An obstacle sensor on a toy drone has one infrared receiver, which looks straight up. This part must bring it level echoes from every side. Datum: the seat on the sensor's cover, z up, in mm.

- The seat is the floor of a recess, 0.3 below the cover's top. The recess is 13.6 wide and 26 long.
- A 3.6 hole goes through the seat, where the wall is 0.8 thick.
- A dark shaft leads from the hole down to the circuit board, 7.7 below the seat, where the receiver stands.
- Fine ribs on the recess floor begin 3.6 from the hole's axis.
- The part must stay in place in flight and in knocks.
- The wavelength is near infrared; visible clarity doesn't matter.
- Quantity: 100,000 a year.

Light has to turn through 90° whichever side it comes from, so the reflector is a cone about the vertical axis. It is a hollow in the top of the part, 1.2 mm in radius and 1.2 mm deep, which gives 45° flanks.

In PC, with a refractive index of about 1.57, total reflection starts at asin(1/1.57) = 40°. Level light meets the cone at 45° and turns down the stem without a mirror coating. Injection moulding in a polished tool gives the surface.

The rim is 5.2 mm across and 1.6 mm high, and rests on the seat. It stays inside the ribs. The stem is 3.68 mm across, 0.08 mm over the hole, so it presses in without glue. It is 2 mm long, with a lead-in at its foot.

The top 1.6 - 0.3 = 1.3 mm stands above the cover. The cone's point is 1.6 - 1.2 = 0.4 mm above the seat, 0.1 mm higher than the cover's top, so the cover shades no part of the cone from level light. The reach has to be tested.

The part in FreeCAD (millimetres):

```python
"""Head prism. The top lens: echoes from any side enter its rim, and are reflected at its hollow cone down the stem."""

import FreeCAD as App
import Part
from FreeCAD import Vector

PRESS = 0.08
EYE_D = 5.2
EYE_STEM_D = 3.6
PRISM_H, PRISM_CONE = 1.6, 1.2  # the cone in the top lens turns level light down to the receiver


def turned(profile):
    """A profile (radius, z) revolved about z."""
    points = [Vector(r, 0, z) for r, z in profile]
    face = Part.Face(Part.makePolygon(points + points[:1]))
    return face.revolve(Vector(0, 0, 0), Vector(0, 0, 1), 360)


stem, rim = (EYE_STEM_D + PRESS) / 2, EYE_D / 2
prism = turned([(0, -2), (stem - 0.2, -2), (stem, -1.8), (stem, 0), (rim, 0), (rim - 0.03, PRISM_H - 0.3), (rim - 0.3, PRISM_H), (PRISM_CONE, PRISM_H), (0, PRISM_H - PRISM_CONE)])

result = prism
Part.show(result)
```
